This piece caps the hinge of a drone's folding front arm and carries the fixed half of its detent. We need 40,000 a year, one shape for left and right.

Datum: hinge axis, z = 0 at the top of the arm's hub. Two posts end at z 0.25, 10 mm from the axis, 70° either side of +x; 1.7 x 6 mm screws enter them. The hub's 6.8 mm bore turns on your piece. A 2.5 mm pin comes up through it and must sit tight; its E-clip lies at z 2.25.

Below, a sprung acetal cam, 6.5 mm across, its lobes in PTFE grease, pushes up with 36 to 60 N. Its two opposite lobes are 1 mm high, with ramps that rise 1.35 mm in 48.5°. The arm stops with these lobes 58° either side of the x axis, the cam's face then at z -2.88. It must be drawn to both stops. A hand on the arm puts about 100 N sideways on the hinge here.

Boss, detent and fixing ears can be one moulding that opens along the hinge axis. I choose PA6-GF30: it is stiff, and the acetal cam slides well on it in the grease; dry, the glass fibres would wear the cam.

The boss is 6.6 mm across and reaches 1.4 mm into the hub. The sideways 100 N presses on 6.6 x 1.4 mm, about 11 MPa. On its end stand two hills, 1.35 mm high, centred on the x axis, with the same ramps as the cam. At 58° the cam still lies on a ramp, so it keeps pulling toward the stop.

Two ears 4.4 mm wide and 2 mm thick run to the posts, with 2.1 mm holes for the screws. The shape is symmetrical about x, so one tool serves both sides.

The bore is 2.47 mm for a press of 0.03 mm on the pin, with a wider lead-in from below to start it straight.

CAD program (CadQuery, mm):

```python
"""Front retainer."""

import math
import cadquery as cq

CLEAR_D = 2.1
JOURNAL_D, JOURNAL_Z = 6.6, -1.4
LOBE_H, LOBE_TOP, LOBE_BASE = 1.35, 7, 55.5  # height and half angles of the retainers' lobes
PIN_BORE_D = 2.6
PIN_SEAT_D = 2.47
LEAD_IN = 0.3
RETAINER_Z, FRONT_CLIP_Z, RETAINER_D, EAR_D = 0.25, 2.25, 6.9, 4.4  # underside and top of a front retainer
EAR_R, EAR_SPREAD = 10, 70


def tan(degrees):
    return math.tan(math.radians(degrees))


def polar(r, degrees):
    return r * math.cos(math.radians(degrees)), r * math.sin(math.radians(degrees))


def sector(half, z):
    corners = [(1, -half), (5, -half), (5, 0), (5, half), (1, half)]
    return cq.Wire.makePolygon([cq.Vector(*polar(r, a), z) for r, a in corners], close=True)


def lobes():
    """Two opposite cam lobes with helical ramps, hanging from the journal's end."""
    lobe = cq.Solid.makeLoft(
        [sector(LOBE_BASE + (LOBE_TOP - LOBE_BASE) * k / 4, JOURNAL_Z - LOBE_H * k / 4) for k in range(5)]
    )
    return [cq.Workplane(obj=lobe).rotate((0, 0, 0), (0, 0, 1), a) for a in (0, 180)]


def journal(top):
    """The retainer's boss: the hub turns on it, and its end carries the fixed lobes."""
    boss = cq.Workplane("XY", origin=(0, 0, JOURNAL_Z)).circle(JOURNAL_D / 2 + 2).extrude(top - JOURNAL_Z)
    for lobe in lobes():
        boss = boss.union(lobe)
    r = JOURNAL_D / 2 + top * tan(0.5)
    h = top - (JOURNAL_Z - LOBE_H - 1)
    envelope = cq.Solid.makeCone(r, r - h * tan(0.5), h, cq.Vector(0, 0, top), cq.Vector(0, 0, -1))
    return boss.intersect(cq.Workplane(obj=envelope))


def pin_seat():
    """The retainer's bore, with a lead-in from below."""
    seat = cq.Workplane("XY", origin=(0, 0, -5)).circle(PIN_SEAT_D / 2).extrude(15)
    bore = cq.Workplane("XY", origin=(0, 0, -5)).circle(PIN_BORE_D / 2).extrude(JOURNAL_Z + 5)
    lead_in = cq.Solid.makeCone(
        PIN_BORE_D / 2, PIN_BORE_D / 2 - LEAD_IN * tan(15), LEAD_IN, cq.Vector(0, 0, JOURNAL_Z), cq.Vector(0, 0, 1)
    )
    return seat.union(bore).union(cq.Workplane(obj=lead_in))


top = FRONT_CLIP_Z
underside = cq.Workplane("XY", origin=(0, 0, RETAINER_Z))
retainer = journal(RETAINER_Z).union(underside.circle(RETAINER_D / 2).extrude(top - RETAINER_Z))
for angle in (EAR_SPREAD, -EAR_SPREAD):
    ear = (
        cq.Workplane("XY", origin=(0, 0, RETAINER_Z))
        .pushPoints([polar(EAR_R / 2, angle)])
        .slot2D(EAR_R + EAR_D, EAR_D, angle)
        .extrude(top - RETAINER_Z)
    )
    retainer = retainer.union(ear)

ears = [polar(EAR_R, side * EAR_SPREAD) for side in (1, -1)]
holes = cq.Workplane("XY", origin=(0, 0, -5)).pushPoints(ears).circle(CLEAR_D / 2).extrude(10)

result = retainer.cut(pin_seat()).cut(holes)
```
